Back half of a toy robot's body: it closes the torso and houses the cells. 60,000 a year; children drop it. Datum: floor under the hips; x left, y back, z up, mm.

- Front half: seam at y 0 below z 128, y 25 above z 136.5. Four 4.6 bosses end at y −6: (x, z) ±32.3, 143.5 and ±25.4, 120.
- Hip detent: rear face y 8, screwed at x 0, z 99.
- Hip stubs: diameter 8.6, axis y 0, z 99, through x ±13.8 to ±17.4. A 90 N pull on a foot presses one stub back here with about 260 N.
- Three LR44 cells (11.6 × 5.4) along x at y 24.3, z 124. Contacts screw on at x ±16.2, y 15.
- Door: 28 wide, z 108.7–135.5, flush at y 32; screw z 112.4.
- Slide switch: 8.6 × 3.7 × 3.6, z 151.5.
- Circuit board: rear edge y 13, z 146.6–147.8; keep it forward.
- Head hooks: x ±17–23, rear face y 21.6, z 160; block them.
- Arms, 14.6 thick, swing 78° back about x ±49.5, y 0, z 153, when spread 33°.
- Leads: the supply's two 0.8 wires are gripped at x 20, z 140; the eyes' lead passes a 7 wide slot in the front half's deck at x 0, ahead of y 14. Close the slot behind it.

The part is a shell full of seats, so it is injection moulded in ABS, with walls of 1.4 to 1.5 mm.

Four towers reach forward to the front half's bosses. Each has a 4.7 mm counterbore, 1.5 mm deep, so the bosses locate the halves before the screws pull them together. A fifth tower clamps the hip detent.

Half-round seats of 8.8 mm close the hip bearings. The 260 N from a pulled foot gives about 260 / (8.6 × 3.4) = 9 MPa there. Solid blocks behind these seats would be 3.6 mm thick, over twice the wall, and would sink. So each has a slot from behind, 1.2 mm wide and 8 mm high, that follows the seat's curve and ends 1.6 mm short of it; the two 1.2 mm walls left carry 260 / (2 × 1.2 × 8) = 14 MPa. A lower slot cores the round under each seat, which would otherwise be 3.2 mm thick.

The cells lie in a trough of 6 mm radius. Ribs 17 mm apart stand 0.4 mm clear of the 16.2 mm row at each end, so in a fall the ribs stop the cells before they overbend a contact. Plus and minus are cut beside the trough.

Two ribs end 0.15 mm behind the board. Two fingers in the deck end 0.2 mm behind the hooks, so closing the back locks the head. Openings behind the shoulders let the arms swing.

The model, in FreeCAD:

```python
"""Torso rear."""

import math
import FreeCAD as App
import Part
from FreeCAD import Vector

WALL = 1.5
DRAFT, CORE_DRAFT = 0.7, 0.55  # degrees: on walls and bosses, on ribs and in bores
LEAN = 0.012  # DRAFT as a slope
RUN = 0.2  # play on the diameter where a pin, stub or ball turns in a moulding
SLIM = 0.93  # the share of WALL where 1.4 is enough
OPEN = -1  # in place of a wall's share: the hollow runs out through this facet
PILOT_D = 1.76
CLEAR_D = 2.4
HEAD_ROOM_D = 4.8
BOSS_D = 4.6
TOWER_D = 7.4
SEAT = 1.6
SPIGOT = 1.5
SPIGOT_PLAY = 0.1
LEAD_IN = 0.3
PAD_H = 4
LEAF_HUB_T = 2.3
LEFT, RIGHT = 1, -1
HIP = (26.3, 0, 99)
FLOOR_WINDOWS = [(-13, 13, -38, -16.5), (-4, 4, 7, 14), (10, 19.5, -8, 7), (-19.5, -10, -8, 7)]
SWITCH_GAP = 0.2
HOOK_X = (17, 23)
HOOK_T = 2.6
HOOK_PLAY = 0.2
REAR_HOOK = (19, 158.7)
PLUNGER_Z = 157
PLUNGER_SLOT = 7
SEAM_Y, BACK_Y, DECK_Z, PAULDRON_Z, TROUGH_X = 25, 32, 160, 137.3, 27.9
PARTING = [(0, 60), (0, 128), (SEAM_Y, 136.5), (SEAM_Y, 200)]  # y, z
FRONT_END = ((0, SEAM_Y + 4, 0), (0, 1, 0), OPEN)
BACK = [
    ((41, 0, 134), (1, LEAN, -0.42), SLIM),
    ((41.5, SEAM_Y, 134), (1, LEAN, 0), SLIM),
    ((0, 0, 108.2), (0, LEAN, -1), SLIM),
    ((0, SEAM_Y, DECK_Z + 0.2), (0, LEAN, 1), SLIM),
    ((0, BACK_Y, 0), (0, 1, 0)),
    ((38, BACK_Y, 134), (1, 1, 0)),
    ((0, -4, 0), (0, -1, 0), OPEN),
]
UNDER = ((0, SEAM_Y, PAULDRON_Z), (0, -LEAN, -1))
TROUGH = ((TROUGH_X, SEAM_Y, 0), (-1, -LEAN, 0))
PLATE_WAY = (0.5, -1, -0.12)  # the three shoulder plates face the same way
COLLAR = ((35, -32.6, 160), (0.12, -1, 0))
PAULDRON = [
    [((51.5, -22, 138), PLATE_WAY), ((0, SEAM_Y, 168.4), (0, -0.183, 1)), ((51.5, -21, 138), (1, -LEAN, -0.71)), ((50.6, -22.4, 138), (1, -0.7, -0.66)),
     ((70, SEAM_Y, 0), (1, -0.05, 0)), ((0, -31, 0), (0, -1, 0)), ((36, 0, 0), (-1, -LEAN, 0), 0), UNDER, FRONT_END],
    [((51.5, -23.7, 138), PLATE_WAY), ((0, SEAM_Y, 171.4), (0, -0.172, 1)), ((42, -27, 138), (1, -LEAN, -0.75)), ((40.4, -29.2, 138), (1, -0.6, -0.71)),
     ((62, SEAM_Y, 0), (1, -0.04, 0)), ((0, -31.5, 0), (0, -1, 0)), ((30.5, 0, 0), (-1, -LEAN, 0), 0), UNDER, FRONT_END],
    [((51.5, -25.4, 138), PLATE_WAY), ((0, SEAM_Y, 174), (0, -0.147, 1)), ((34.4, -32, 138), (1, -LEAN, -0.53)), ((32.6, -34.8, 138), (1, -0.6, -0.52)),
     ((49.6, SEAM_Y, 0), (1, -0.025, 0)), COLLAR, TROUGH, UNDER, FRONT_END],
]
CHANNEL_SIDE, CHANNEL_FLOOR = ((34.8, SEAM_Y, 0), (1, LEAN, 0)), ((0, SEAM_Y, 162.6), (0, LEAN, -1))
CHANNELS = [  # cut out of the shoulder plates, beside the head
    [((35, SEAM_Y, 165), (1, LEAN, -0.75)), ((0, SEAM_Y, 164), (0, LEAN, -1))],
    [CHANNEL_SIDE, CHANNEL_FLOOR],
    [CHANNEL_SIDE, ((0, -18, 162), (0, 0.45, -1)), ((0, -18, 162), (0, 1, -0.1)), ((0, 0, 152.6), (0, LEAN, -1))],
    [CHANNEL_SIDE, ((0, -28.5, 152), (0, 1, -0.2)), ((0, 0, 152.6), (0, LEAN, -1))],
]
ARM_HOLE = [(42.2, 125), (42.2, 141), (46, 147), (57, 151.4), (75, 151.4), (75, 125)]  # x, z
SWING_HOLE, SWING_HOLE_Y = (42.2, 75, 125, 157.2), 4.6  # behind the shoulder's ball
SIDE_WALL, SIDE_WALL_Y = (40.9, 43, 139.3, 157), 6.6  # x, z; it closes the chest there
PELVIS_X = 17.4
BELT_Z = 94.4
RUMP_Y = 14
CROTCH = [(0, 11.6), (5.6, 11.6), (6.5, 12.4), (8.3, 12.4), (10.2, 10.6), (12.1, 7), (13.3, 2)]  # x, radius about the belt's lower edge
CROTCH_ROOM = [(0, 10.1), (8.2, 10.1), (9, 9.6), (10.7, 6.4), (11.7, 2)]
TORSO_SCREWS = [(32.3, -6, 143.5), (-32.3, -6, 143.5), (25.4, -6, 120), (-25.4, -6, 120)]  # where boss and tower meet
TACT_H = 5
BOARD = (28, 22, 1.2)
BOARD_AT = (0, 2, PLUNGER_Z - PAD_H - SWITCH_GAP - TACT_H - BOARD[2])
WIRE_D, CLIP_D, CLIP_AT, CLIP_Y = 0.8, 2.2, (20, 140), 24  # 30 AWG; two posts in the back grip the supply's lead
SLIDER, SLIDER_Z, KNOB, KNOB_TRAVEL = (8.6, 3.7, 3.6), 151.5, 1.5, 2  # SS12D00 slide switch
CELL_H = 5.4
CELL_Y = 24.3
CELL_Z = 124
WELL_X, WELL_R, DOOR_X, DOOR_Z, DOOR_SCREW_Z, DOOR_SLIDE, DOOR_TAB = 11.6, 6, 14, (108.7, 135.5), 112.4, 2.2, 8
DOOR_SCREW_LONG = 13
DOOR_SEAT_Y = 30.1
DOOR_TUBE_D = 7.2
DOOR_TUBE_Y = 22.6
KEEPER_D, KEEPER_T = 4.5, 0.4  # the washer rides out with the screw, 6.3 up the door's tube; the screw is free after 5.1, and stays in the door
SIGN_AT, SIGN_W, CELL_SIGN = (9.2, 113.4), 4.4, [(-2.4, 131.2), (0.4, 131.2), (0.4, 131.9), (1.4, 131.9), (1.4, 133.9), (0.4, 133.9), (0.4, 134.6), (-2.4, 134.6)]  # polarity, to IEC 62115
CONTACT_X = 16.2
CONTACT_Y = 15
CONTACT_W = 5
CELL_STOP_X, CELL_STOP_Y, CELL_STOP_Z = 8.5, 25.8, 4.1  # ribs each side of a contact stop the cells in a fall: their face, top and outer side
STUB_D = 8.6
FLANGE_D = 11
FLANGE_X = (10.6, 13.6)
HIP_WALL_X = 13.8
HIP_CORE_X, HIP_CORE_Z, HIP_SEAT_T = (14.85, 16.05), [(96, 104), (90, 94.4)], 1.6  # slots behind and under each hip seat, and the wall left round it
CRADLE_X = (2.6, 5.2)
STOP_R = 8.4
HIP_LEAF_Y = 5.7


def box(u0, u1, v0, v1):
    return [(u0, v0), (u1, v0), (u1, v1), (u0, v1)]


def place(axis, along, u, v):
    """A point by its place along an axis and its coordinates across it: y, z across x; x, z across y."""
    return Vector(along, u, v) if axis == "x" else Vector(u, along, v)


def corners(points):
    """Each corner, with the directions of the edges that come to it and leave it."""
    return [(b, (b - a).normalize(), (c - b).normalize()) for a, b, c in zip(points[-1:] + points[:-1], points, points[1:] + points[:1])]


def outline(points, corner=0):
    """A closed wire; square corners can be rounded."""
    if not corner:
        return Part.makePolygon(points + points[:1])
    arcs = [(b - come * corner, b + (leave - come) * (corner * (1 - math.sqrt(0.5))), b + leave * corner) for b, come, leave in corners(points)]
    edges = []
    for arc, following in zip(arcs, arcs[1:] + arcs[:1]):
        edges += [Part.Arc(*arc).toShape(), Part.LineSegment(arc[2], following[0]).toShape()]
    return Part.Wire(edges)


def lines(y, paths, width):
    """Faces of round-ended lines across y."""
    slots = []
    for path in paths:
        for start, end in zip(path, path[1:]):
            a, b = place("y", y, *start), place("y", y, *end)
            along = (b - a).normalize() * (width / 2)
            side = Vector(-along.z, 0, along.x)
            slots.append(Part.Face(Part.Wire([
                Part.Arc(a + side, a - along, a - side).toShape(),
                Part.LineSegment(a - side, b - side).toShape(),
                Part.Arc(b - side, b + along, b + side).toShape(),
                Part.LineSegment(b + side, a + side).toShape(),
            ])))
    return join(slots).Faces


def prism(axis, start, end, shape, taper=0, corner=0):
    """A convex outline extruded from start to end along an axis, narrowing by taper degrees."""
    foot, way = [place(axis, start, *point) for point in shape], place(axis, end - start, 0, 0)
    if not taper:
        return Part.Face(outline(foot, corner)).extrude(way)
    inward = abs(end - start) * math.tan(math.radians(taper))
    top = [b + way + (leave - come) * (inward / come.cross(leave).Length) for b, come, leave in corners(foot)]
    if corner:
        return Part.makeLoft([outline(foot, corner), outline(top, corner - inward)], True, True)
    sides = [outline([a, b, d, c]) for a, b, c, d in zip(foot, foot[1:] + foot[:1], top, top[1:] + top[:1])]
    return Part.Solid(Part.Shell([Part.Face(wire) for wire in [outline(foot), outline(top), *sides]]))


def rod(axis, start, end, at, d, taper=0):
    """A round boss or bore, d across at its start."""
    base, way, long = place(axis, start, *at), place(axis, end - start, 0, 0), abs(end - start)
    if not taper:
        return Part.makeCylinder(d / 2, long, base, way)
    return Part.makeCone(d / 2, d / 2 - long * math.tan(math.radians(taper)), long, base, way)


def pilot(axis, start, deep, at):
    """The hole that a tapping screw cuts its thread in."""
    return rod(axis, start, start + deep, at, PILOT_D, CORE_DRAFT)


def turned(axis, at, profile):
    """A profile of (radius, place along the axis) revolved about that axis through at."""
    face = Part.Face(outline([place(axis, s, at[0] + r, at[1]) for r, s in profile]))
    return face.revolve(place(axis, 0, *at), place(axis, 1, 0, 0), 360)


def counterbore(axis, floor, way, at):
    """The socket, with its lead-in, for the end of a boss that comes from this way."""
    r, mouth = (BOSS_D + SPIGOT_PLAY) / 2, floor + way * SPIGOT
    return turned(axis, at, [(0, floor), (r, floor), (r, mouth - way * LEAD_IN), (r + LEAD_IN, mouth), (0, mouth)])


def beyond(at, out, inset=0):
    """All that lies outside a facet."""
    normal = Vector(*out).normalize()
    block = Part.makeBox(2000, 2000, 2000, Vector(-1000, -1000, 0))
    block.Placement = App.Placement(Vector(*at) - normal * inset, App.Rotation(Vector(0, 0, 1), normal))
    return block


def faceted(facets, inset=0, symmetric=False):
    """A block trimmed to its facets; with inset, the room inside walls of that thickness."""
    block = Part.makeBox(300, 300, 600, Vector(-150, -150, -300))
    for at, out, *share in facets:
        for side in (1, -1) if symmetric and out[0] else (1,):
            block = block.cut(beyond((side * at[0], *at[1:]), (side * out[0], *out[1:]), inset * (share[0] if share else 1)))
    return block


def join(shapes):
    return shapes[0].multiFuse(shapes[1:]).removeSplitter() if len(shapes) > 1 else shapes[0]


def pair(body):
    return [body, body.mirror(Vector(0, 0, 0), Vector(1, 0, 0))]


def front_side():
    """All that lies in front of the seam between the torso's halves."""
    return prism("x", -110, 110, PARTING + [(-90, 200), (-90, 60)])


def crotch(inset=0):
    """The bowl under the belt, with the round ends of the hip bearings."""
    half = [(r + WALL - inset, x + (WALL - inset) * bool(x)) for x, r in CROTCH_ROOM] if inset else [(r, x) for x, r in CROTCH]
    reach, radius = PELVIS_X - 0.1 - inset / WALL * (PELVIS_X - 0.1 - HIP_WALL_X), FLANGE_D / 2 + 2.1 - inset
    bowl = turned("x", (0, BELT_Z), [(0, half[-1][1]), *half[:0:-1], *((r, -x) for r, x in half[1:]), (0, -half[-1][1])])
    bowl = bowl.cut(beyond((0, 0, BELT_Z + 2), (0, 0, 1)))
    return join([bowl, turned("x", HIP[1:], [(0, -reach), (3.5, -reach), (radius, 0.2 - reach), (radius, reach - 0.2), (3.5, reach), (0, reach)])])


def pauldron():
    body = join([faceted(plate) for plate in PAULDRON])
    for channel in CHANNELS:
        body = body.cut(faceted(channel))
    return body.removeSplitter()


def rear_body(inset=0):
    rump = faceted([
        ((0, RUMP_Y, BELT_Z), (0, 1, -0.25)),
        ((PELVIS_X, RUMP_Y - 2.5, BELT_Z), (1, 1, -0.25)),
        ((0, 0, 116), (0, 0, 1)),
        ((PELVIS_X, 0, 0), (1, LEAN, 0)),
        ((0, 0, BELT_Z), (0, LEAN, -1)),
        ((0, -2, 0), (0, -1, 0), OPEN),
    ], inset, symmetric=True)
    return join([faceted(BACK, inset, symmetric=True), rump, crotch(inset)])


def arm_holes():
    """The openings under the shoulders, from the front wall to the back."""
    return pair(prism("y", -30, SEAM_Y + 6, ARM_HOLE, -DRAFT))


def swing_holes():
    """They let the arms swing back."""
    return pair(prism("y", SWING_HOLE_Y, SEAM_Y + 6, box(*SWING_HOLE), -CORE_DRAFT))


def hip_room():
    """Where the thighs' lugs turn."""
    return pair(turned("x", HIP[1:], [(0, CRADLE_X[1]), (STOP_R, CRADLE_X[1] + 0.1), (STOP_R, FLANGE_X[0] + 0.15), (0, FLANGE_X[0] + 0.3)]))


def hip_seats():
    """The split bearings of the thighs' stubs, with room for their flanges."""
    return pair(turned("x", HIP[1:], [(0, FLANGE_X[0] - 0.5), (FLANGE_D / 2 + 0.3, FLANGE_X[0] - 0.5), (FLANGE_D / 2 + 0.3, HIP_WALL_X - 0.1), (STUB_D / 2 + 0.25, HIP_WALL_X),
                                      ((STUB_D + RUN) / 2, HIP_WALL_X + 0.15), ((STUB_D + RUN) / 2, 20), (0, 20)]))


def hip_pad():
    return prism("y", 0, 30, box(HIP_WALL_X, PELVIS_X - 1, BELT_Z + 1, HIP[2] + 6.5), -DRAFT)


def hip_cores():
    """Slots from behind that core the blocks round the hip seats, so that they don't sink."""
    seat = rod("x", -PELVIS_X, PELVIS_X, HIP[1:], STUB_D + RUN + 2 * HIP_SEAT_T)
    slots = []
    for heights in HIP_CORE_Z:
        slots += pair(prism("y", RUMP_Y + 3, WALL, box(*HIP_CORE_X, *heights), CORE_DRAFT))
    return [slot.cut(seat) for slot in slots]


def battery_well(grow=0):
    """The trough that the cells lie in, open to the back; with grow, the wall round it."""
    r, slope = WELL_R + grow, 0.02
    low, high = Vector(-20, CELL_Y, CELL_Z - r), Vector(-20, CELL_Y, CELL_Z + r)
    floor = Part.Arc(low, Vector(-20, CELL_Y - r, CELL_Z), high).toShape()
    sides = Part.makePolygon([high, Vector(-20, CELL_Y + 10, CELL_Z + r + 10 * slope), Vector(-20, CELL_Y + 10, CELL_Z - r - 10 * slope), low])
    well = Part.Face(Part.Wire([floor, *sides.Edges])).extrude(Vector(40, 0, 0))
    for side in (1, -1):
        well = well.cut(beyond((side * (WELL_X + grow), CELL_Y, 0), (side, -slope, 0)))
    return well


def screw_towers():
    """x, z, the face that it clamps and its screw's seat along y, for the five towers that close the torso."""
    return [(x, z, y, y + SEAT) for x, y, z in [*TORSO_SCREWS, (0, HIP_LEAF_Y + LEAF_HUB_T, HIP[2])]]


def door_recess(grow=0):
    return prism("y", BACK_Y + 2, BACK_Y - WALL - grow, box(-DOOR_X - 0.2 - grow, DOOR_X + 0.2 + grow, 100, DOOR_Z[1] + 0.2 + grow), corner=1.5)


def door_pocket(grow=0):
    """Where the tube of the door's screw lies, and slides out downward."""
    half = DOOR_TUBE_D / 2 + 0.3 + grow
    return prism("y", DOOR_TUBE_Y - grow, BACK_Y, box(-half, half, 100, DOOR_SCREW_Z + half), -DRAFT, corner=half - 0.1)


def polarity():
    """Plus, minus and the outline of a cell at each end of the trough."""
    (x, z), half = SIGN_AT, SIGN_W / 2
    cells = [[(side * x + u, v) for u, v in CELL_SIGN + CELL_SIGN[:1]] for side in (LEFT, RIGHT)]
    signs = [[(side * x - half, z), (side * x + half, z)] for side in (LEFT, RIGHT)] + [[(-x, z - half), (-x, z + half)]]
    return [face.extrude(Vector(0, -WALL - 0.3, 0)) for paths, width in ((cells, 0.5), (signs, 1)) for face in lines(BACK_Y, paths, width)]


def door_catch():
    """The window under the lip that the door's tab slides into."""
    return prism("y", BACK_Y - 4, BACK_Y - WALL + 0.15, box(-DOOR_TAB / 2 - 0.3, DOOR_TAB / 2 + 0.3, DOOR_Z[1] - WALL - DOOR_SLIDE - 0.1, DOOR_Z[1] + DOOR_SLIDE + 0.4))


def contact_windows():
    return pair(prism("y", 14, CELL_STOP_Y, box(1.5 * CELL_H - 0.5, WELL_X + 0.3, CELL_Z - CONTACT_W / 2 - 0.5, CELL_Z + CONTACT_W / 2 + 0.5), DRAFT))


def cell_stops():
    """A block at each end of the trough, which the contact's window parts into two ribs."""
    return pair(prism("y", CELL_Y - WELL_R, CELL_STOP_Y, box(CELL_STOP_X, WELL_X + WALL / 2, CELL_Z - CELL_STOP_Z, CELL_Z + CELL_STOP_Z), DRAFT))


def make_inside():
    (wide, long, thick), (_, board_y, board_z), wall_y = BOARD, BOARD_AT, BACK_Y - WALL / 2
    door_boss = DOOR_SEAT_Y - DOOR_SCREW_LONG - 2
    parts = [battery_well(WALL), door_recess(WALL), door_pocket(WALL)]
    for x, y, z in TORSO_SCREWS:
        parts.append(rod("y", y - SPIGOT, wall_y, (x, z), TOWER_D - 0.2, -CORE_DRAFT))
    parts += [rod("y", HIP_LEAF_Y + LEAF_HUB_T + 0.4, wall_y, (0, HIP[2]), TOWER_D, -DRAFT), rod("y", HIP_LEAF_Y + LEAF_HUB_T, HIP_LEAF_Y + 3, (0, HIP[2]), BOSS_D)]
    parts += pair(hip_pad())
    # Bosses for the contacts and the door
    parts += pair(rod("y", CONTACT_Y, wall_y, (CONTACT_X, CELL_Z), BOSS_D, -DRAFT))
    parts += [rod("y", door_boss, DOOR_TUBE_Y, (0, DOOR_SCREW_Z), BOSS_D, -DRAFT), prism("y", door_boss, DOOR_TUBE_Y, box(-1.5, 1.5, 109, DOOR_SCREW_Z), -DRAFT)]
    # Ribs that keep the board in its rails, and the posts that grip the supply's lead
    parts += pair(prism("y", board_y + long / 2 + 0.15, wall_y, box(wide / 2 - 1.6, wide / 2 - 0.5, board_z - 1.5, board_z + thick + 1.5), -CORE_DRAFT))
    parts += [rod("y", CLIP_Y, wall_y, (CLIP_AT[0], CLIP_AT[1] + way * (WIRE_D + CLIP_D / 2)), CLIP_D, -CORE_DRAFT) for way in (1, -1)]
    # Pocket of the slide switch
    pocket = [box(-SLIDER[0] / 2 - w, SLIDER[0] / 2 + w, SLIDER_Z - SLIDER[1] / 2 - w, SLIDER_Z + SLIDER[1] / 2 + w) for w in (1.3, 0.1)]
    parts.append(prism("y", BACK_Y - WALL - 3, wall_y, pocket[0]))
    inside = join(parts).cut(prism("y", BACK_Y - WALL - 4, BACK_Y - WALL, pocket[1]))
    return inside.cut(prism("y", 2, 50, box(-80, 80, 70, 190)).cut(rear_body(WALL / 2))).removeSplitter()


def make_torso_rear():
    door_boss = DOOR_SEAT_Y - DOOR_SCREW_LONG - 2
    rear = rear_body().cut(front_side())
    # Flat lids close the shoulders
    seam = Part.Face(outline([place("y", SEAM_Y, *point) for point in box(0, 100, 100, 200)]))
    lids = []
    for face in seam.common(pauldron()).Faces:
        lids += pair(face.extrude(Vector(0, WALL, 0)))
    rear = join([rear, *lids])
    rear = rear.cut(rear_body(WALL))
    rear = rear.cut(arm_holes())
    rear = rear.cut(hip_room())
    rear = join([rear, make_inside()])
    rear = join([rear, *pair(prism("y", SIDE_WALL_Y, SEAM_Y + 1, box(*SIDE_WALL), -CORE_DRAFT))])
    rear = rear.cut(swing_holes())
    # Fingers that close the deck behind the head's hooks and behind the eyes' lead
    level, behind = (DECK_Z + 0.25 - WALL, DECK_Z + 0.15), REAR_HOOK[0] + HOOK_T + HOOK_PLAY
    rear = join([rear, *pair(prism("y", SEAM_Y + 0.5, behind, box(*HOOK_X, *level), CORE_DRAFT)),
                 prism("y", SEAM_Y + 0.5, FLOOR_WINDOWS[1][3], box(-PLUNGER_SLOT / 2, PLUNGER_SLOT / 2, *level), CORE_DRAFT)])
    rear = rear.cut(hip_seats())
    rear = rear.cut(hip_cores())
    for room in (battery_well(), door_recess(), door_pocket(), door_catch()):
        rear = rear.cut(room)
    rear = join([rear, *cell_stops()])
    rear = rear.cut(contact_windows())
    rear = rear.cut(polarity())
    rear = rear.cut([counterbore("y", y, -1, (x, z)) for x, y, z in TORSO_SCREWS])
    for x, z, foot, seat in screw_towers():
        rear = rear.cut(rod("y", seat, BACK_Y + 1, (x, z), HEAD_ROOM_D, -CORE_DRAFT))
        rear = rear.cut(rod("y", foot - 1, seat, (x, z), CLEAR_D))
    rear = rear.cut([*pair(pilot("y", CONTACT_Y, 11, (CONTACT_X, CELL_Z))), pilot("y", DOOR_TUBE_Y, door_boss + 1.3 - DOOR_TUBE_Y, (0, DOOR_SCREW_Z))])
    rear = rear.cut(rod("y", DOOR_TUBE_Y, DOOR_TUBE_Y - KEEPER_T, (0, DOOR_SCREW_Z), KEEPER_D + 0.2))  # centres the washer
    rear = rear.cut(prism("y", BACK_Y - 3, BACK_Y + 1, box(-(KNOB + KNOB_TRAVEL) / 2 - 0.3, (KNOB + KNOB_TRAVEL) / 2 + 0.3, SLIDER_Z - KNOB / 2 - 0.3, SLIDER_Z + KNOB / 2 + 0.3)))
    return rear.removeSplitter()


result = make_torso_rear()
Part.show(result)
```
